- Carries the elbow motor of a robot in the wall of its upper arm, and sets the belt's tension.
- Datum: motor shaft, pointing outward; x toward the elbow's pulley, 105 away; z 0 on the motor's flange.
- Motor, inside: 40 square, 92 long, 0.8 kg, pilot 30, four M3 holes on 46, flange 5 thick.
- Arm: a flat pocket at z 0, from x 18 to 40 and y ±28, with M4 threads at x 30.5, y ±21.
- Belt: 9 wide, from z 8.5, its strands' outer faces at y ±15.2. It must be tightened with the belt on, by a straight key from outside.
- Belt pull: at the elbow's peak of 56 N m, through 80:1 at 75% efficiency, 0.93 N m on a 14.3 radius, 65 N.
- Yearly number: 3,000. Under a cover, dry.

The arm offers a seat on one side of the motor only, so the plate is a flag: a body 58 x 40 mm with the motor at one end and two ears at the other. The belt pulls 11.5 mm in front of the plate's middle, and the motor's 8 N act about 47.5 mm behind it, so at worst they bend the plate by 65 x 11.5 + 8 x 47.5 = 1,130 N mm. On the 40 x 3 mm section between motor and ears that is 19 N/mm², so laser-cut S235, 3 mm thick and zinc plated, is enough.

The ears spread to 54 mm, which puts both screws at y ±21. An M4 button head reaches in to y 17.2, so a straight key passes outside the belt.

Each screw has a slot that allows 1.5 mm either way along the belt, and a hard washer to bridge it. The ears are 15 mm long and still lie inside the pocket at both ends of that travel.

A 30.2 mm hole locates the motor's pilot. The motor's screws come from inside and bite into M3 threads in the plate, so nothing stands up under the belt.

The part in CadQuery (millimetres):

```python
"""A3 motor plate."""

import cadquery as cq

CLEAR = {2.5: 2.9, 3: 3.4, 4: 4.5, 5: 5.5, 8: 9}
A3_SERVO = {"size": 40, "pilot": 30, "pcd": 46, "thread": 3}
PLATE_SIZE, PLATE_THICK, PLATE_EAR = (58, 40), 3, (15, 6)  # motor plates of A3 and A5
A3_SLOTS = [(30.5, -21), (30.5, 21)]  # outside the belts' strands

plate = (
    cq.Workplane("XY")
    .center((PLATE_SIZE[0] - A3_SERVO["size"]) / 2, 0)
    .rect(*PLATE_SIZE)
    .extrude(PLATE_THICK)
    .edges("|Z")
    .fillet(4)
)
ears = (
    cq.Workplane("XY")
    .center(A3_SLOTS[1][0], 0)
    .rect(PLATE_EAR[0], 2 * (A3_SLOTS[1][1] + PLATE_EAR[1]))
    .extrude(PLATE_THICK)
    .edges("|Z")
    .fillet(4)
)

pilot = cq.Workplane("XY").circle(A3_SERVO["pilot"] / 2 + 0.1).extrude(PLATE_THICK)
slots = cq.Workplane("XY").pushPoints(A3_SLOTS).slot2D(3 + CLEAR[4], CLEAR[4]).extrude(PLATE_THICK)

# motor threads
threads = (
    cq.Workplane("XY")
    .polarArray(A3_SERVO["pcd"] / 2, 45, 360, 4)
    .circle(A3_SERVO["thread"] / 2)
    .extrude(PLATE_THICK)
)

result = plate.union(ears).cut(pilot).cut(slots).cut(threads)
```
